This is the body of a small servo motor. It holds the wound stator, joins two end bells and sheds the heat. 5,000 a year.

Datum: the front joint face and the shaft's axis. Angles run anticlockwise from the right, seen from the shaft end.
- The rear joint face is 74 mm behind the front one.
- The steel stator ring, 78.1 mm across and 28 long, goes in from the rear. Its front end must stop 24.8 behind the datum. It must stay gripped at 100 °C and pass on about 75 W.
- The bells' spigots are 76.96 mm (front) and 77.96 mm (rear), 5.5 long, each with an O-ring.
- M4 screws on a 92 mm circle reach in 7.8 mm at the front (30, 120, 210, 300°) and 9 mm at the rear (30, 150, 240, 300°).
- Customers' M6 screws on a 100 mm circle, at 45° and every 90°, have their heads just behind the datum, 10 across and 6 high, and need a straight way for the key.
- A 69.5 × 48 mm label lies on top.
- Dust and water jets (IP65); the front bell is earthed to the rear one through this part.

The section is the same from end to end, so a 6063 extrusion gives the outside at once, and only the bore, ends and threads are cut.

The bore is 78, which leaves 0.1 of shrink on the stator. At 100 °C, 0.03 of it remains. In front the bore steps down to 77, and that 0.5 shoulder stops the stator at 24.8. Both ends have lead-ins for the O-rings.

The outline is 88.8 square. Each corner has a scallop of 7.5 radius, almost centred on the M6 screw, so a 10 mm head and its key pass. Apart from the lead-ins, the tube's wall is thinnest there, at 3.4. The M4 threads sit in the full material beside the scallops, 10.5 deep in 13 deep drillings. The flat top is 53.6 wide and takes the label. Two V grooves, about 3 deep, run along each side.

The outside is anodised black. Bore, end faces and threads stay bare, for the fit and the earth.

The part in CadQuery (millimetres):

```python
"""Housing."""

from math import cos, radians, sin, tan
import cadquery as cq

FRAME = 88.8
FLANGE_T = 10.2
HOUSING_L = 74
HOUSING_X = -FLANGE_T
TIE_CIRCLE, TIE_ANGLE = 92, 30  # the M4 screws of both bells
TIE_FAR, TIE_NEAR = TIE_CIRCLE / 2 * cos(radians(TIE_ANGLE)), TIE_CIRCLE / 2 * sin(radians(TIE_ANGLE))
FRONT_TIES = [(TIE_FAR, TIE_NEAR), (-TIE_NEAR, TIE_FAR), (-TIE_FAR, -TIE_NEAR), (TIE_NEAR, -TIE_FAR)]
REAR_TIES = [(TIE_FAR, TIE_NEAR), (-TIE_FAR, TIE_NEAR), (-TIE_NEAR, -TIE_FAR), (TIE_NEAR, -TIE_FAR)]
TAP_DRILL = {2.5: 2.05, 3: 2.5, 4: 3.3, 5: 4.2}
LEAD_IN = 0.5
LAND, SCALLOP_R, EDGE_R = 27.8, 7.5, 1
GROOVE_FROM, GROOVE_ROOT, GROOVE_TO, GROOVE_DEPTH = 9.6, 16, 19.6, 3.3
STATOR_D, FRONT_BORE = 78, 77
TIE_TAP, TIE_DRILL = 10.5, 13  # depths
STACK_X = -35


def both_sides(half):
    """An outline from its right half, which runs upward."""
    return half + [(-x, y) for x, y in reversed(half)]


def revolved(corners):
    """Half a section (radius, z), revolved about Z."""
    return cq.Workplane("XZ").polyline(corners).close().revolve(360, (0, 0, 0), (0, 1, 0))


def tapped_hole(size, thread, depth):
    """A blind tapped hole from z = 0 down, with the drill's point."""
    r = TAP_DRILL[size] / 2
    return revolved([(0, 0), (size / 2, 0), (size / 2, -thread), (r, -thread), (r, -depth), (0, -depth - r * tan(radians(31)))])


def housing_corners():
    half, root = FRAME / 2, FRAME / 2 - GROOVE_DEPTH
    upper = [(half, GROOVE_FROM), (root, GROOVE_ROOT), (half, GROOVE_TO), (half, LAND), (LAND, LAND), (LAND, half)]
    return both_sides([(x, -y) for x, y in reversed(upper)] + upper)


def is_scallop(edge):
    c = edge.Center()
    return max(abs(c.x), abs(c.y)) < LAND + 1


def is_groove_start(edge):
    return abs(abs(edge.Center().y) - GROOVE_FROM) < 0.01


HOUSING_STEP = STACK_X - HOUSING_X  # the shoulder that the stator stops on
HOUSING_BORE = [(STATOR_D / 2 + LEAD_IN, -HOUSING_L), (STATOR_D / 2, 1 - HOUSING_L), (STATOR_D / 2, HOUSING_STEP), (FRONT_BORE / 2, HOUSING_STEP), (FRONT_BORE / 2, -1), (FRONT_BORE / 2 + LEAD_IN, 0)]

housing = (
    cq.Workplane("XY")
    .polyline(housing_corners())
    .close()
    .extrude(-HOUSING_L)
    .edges("|Z")
    .filter(lambda e: not is_scallop(e) and not is_groove_start(e))
    .fillet(EDGE_R)
    .edges("|Z")
    .filter(is_groove_start)
    .fillet(2 * EDGE_R)
    .edges("|Z")
    .filter(is_scallop)
    .fillet(SCALLOP_R)
    .cut(revolved([(0, -HOUSING_L), *HOUSING_BORE, (0, 0)]))
)

front_tie = tapped_hole(4, TIE_TAP, TIE_DRILL)
for x, y in FRONT_TIES:
    housing = housing.cut(front_tie.translate((x, y, 0)))

rear_tie = front_tie.rotate((0, 0, 0), (1, 0, 0), 180)
for x, y in REAR_TIES:
    housing = housing.cut(rear_tie.translate((x, y, -HOUSING_L)))

result = housing
```
